House a robot's radio on deck, in rain and under a hose. The module is 170 x 44 x 70 mm high, has a recess 30 mm long and 18 mm high across the middle of its underside, gives off 20 W, and is held from below by two M5 screws 50 mm ahead of and behind its middle, our datum. At the datum, a 14 mm hole in the floor lets the deck's cable up into that recess, and a 14 mm hole in the roof lets leads out from the module's top to the switches. A switch box and guard on the roof need M3 threads on the centre line at -93, -56, +28 and +63 mm. One antenna needs an M10 x 1 thread in the roof, 71 mm back and 17 mm to the right; another needs one in the right wall, 17 mm back and 17 mm above the underside. End covers take four M3 screws a side. A folding arm passes 34 mm left of the centre line. Build 300 a year.

A radio slides in from the end, so the case can be a plain length of box section with two covers. I saw it from 60 x 100 mm 6063 extrusion with 3 mm walls; at 300 a year that saves milling a deep cavity or welding a box that must be tight.

Half the width is 30 mm, which leaves 4 mm to the arm, and 2 mm over the cover screws' heads. Inside, the module has 5 mm on each side and 24 mm above it for antenna sockets and leads. A length of 244 mm leaves 37 mm at each end for plugs and the covers.

The 3 mm wall gives six turns of M3 and three of M10 x 1, so antennas and switch box screw straight in.

The walls also cool the radio. With 0.078 m² outside and 10 W/m²K, 20 W warms them by about 26 K.

The model, in build123d:

```python
"""Radio case. z runs forward, y up, x to the robot's left."""

from build123d import *

HULL_TOP = 291
DECK_T = 6
DECK = HULL_TOP + DECK_T
RADIO_X, RADIO_Y, RADIO, RADIO_WALL, RADIO_FOOT = -375, -140, (60, 100, 244), 3, (180, 40, 12)  # the elbow stows beside its inner wall
RADIO_HOLES, RADIO_LEAD = (-50, 50), 0
RADIO_TOP = DECK + RADIO_FOOT[2] + RADIO[1]
SWITCH_X = -389
SWITCH_HOLES = (-42, 42)
GUARD_POSTS = (-468, -312)
TOP_ANTENNA, SIDE_ANTENNA = (-446, -157), (-392, 326)
CASE_R = 6
CASE_SCREW_EDGE = 18
CENTRE, CUT = [(0, 0)], Mode.SUBTRACT
ALONG_Y = Plane(origin=(0, 0, 0), x_dir=(1, 0, 0), z_dir=(0, 1, 0))


def slab(length, width, z0, z1, radius=0, at=CENTRE, plane=Plane.XY, mode=Mode.ADD, taper=0):
    with BuildSketch(plane.offset(z0)) as sketch:
        with Locations(*at):
            if 2 * radius == min(length, width):
                SlotOverall(max(length, width), 2 * radius, rotation=90 * (width > length))
            elif radius:
                RectangleRounded(length, width, radius)
            else:
                Rectangle(length, width)
    extrude(sketch.sketch, amount=z1 - z0, taper=taper, mode=mode)


def boss(diameter, z0, z1, at=CENTRE, plane=Plane.XY, mode=Mode.ADD, taper=0):
    with BuildSketch(plane.offset(z0)) as sketch:
        with Locations(*at):
            Circle(diameter / 2)
    extrude(sketch.sketch, amount=z1 - z0, taper=taper, mode=mode)


def hole(diameter, z0, z1, at=CENTRE, plane=Plane.XY):
    boss(diameter, z0, z1, at, plane, CUT)


def case_rows(size):
    """The heights of the screws along a case's end."""
    count, top = 4 if size == RADIO else 2, size[1] / 2 - CASE_SCREW_EDGE
    return [top * (2 * k / (count - 1) - 1) for k in range(count)]


def case_screws(size):
    """Planes on the side walls of a case, where its two ends are screwed in."""
    width, height, length = size
    return [Plane(origin=(s * width / 2, y, z), x_dir=(0, 0, 1), z_dir=(s, 0, 0)) for z in (5 - length / 2, length / 2 - 5) for s in (-1, 1) for y in case_rows(size)]


def case(size, wall):
    """A length of box section along z."""
    width, height, length = size
    slab(width, height, -length / 2, length / 2, CASE_R)
    slab(width - 2 * wall, height - 2 * wall, -length / 2, length / 2, CASE_R - wall, mode=CUT)
    for plane in case_screws(size):
        hole(3.4, 0, -wall, plane=plane)


top, on_top = RADIO[1] / 2, lambda xs: [(0, RADIO_X - x) for x in xs]
with BuildPart() as radio:
    case(RADIO, RADIO_WALL)
    hole(5.5, -top, 0, [(0, x) for x in RADIO_HOLES], ALONG_Y)
    hole(14, -top, top, [(0, -RADIO_LEAD)], ALONG_Y)
    hole(3, 0, top, on_top([*GUARD_POSTS, *[SWITCH_X + x for x in SWITCH_HOLES]]), ALONG_Y)
    hole(10, 0, top, [(TOP_ANTENNA[1] - RADIO_Y, RADIO_X - TOP_ANTENNA[0])], ALONG_Y)
    hole(10, -RADIO[0], 0, [(SIDE_ANTENNA[1] - RADIO_TOP + top, SIDE_ANTENNA[0] - RADIO_X)], Plane.YZ)

result = radio.part
```
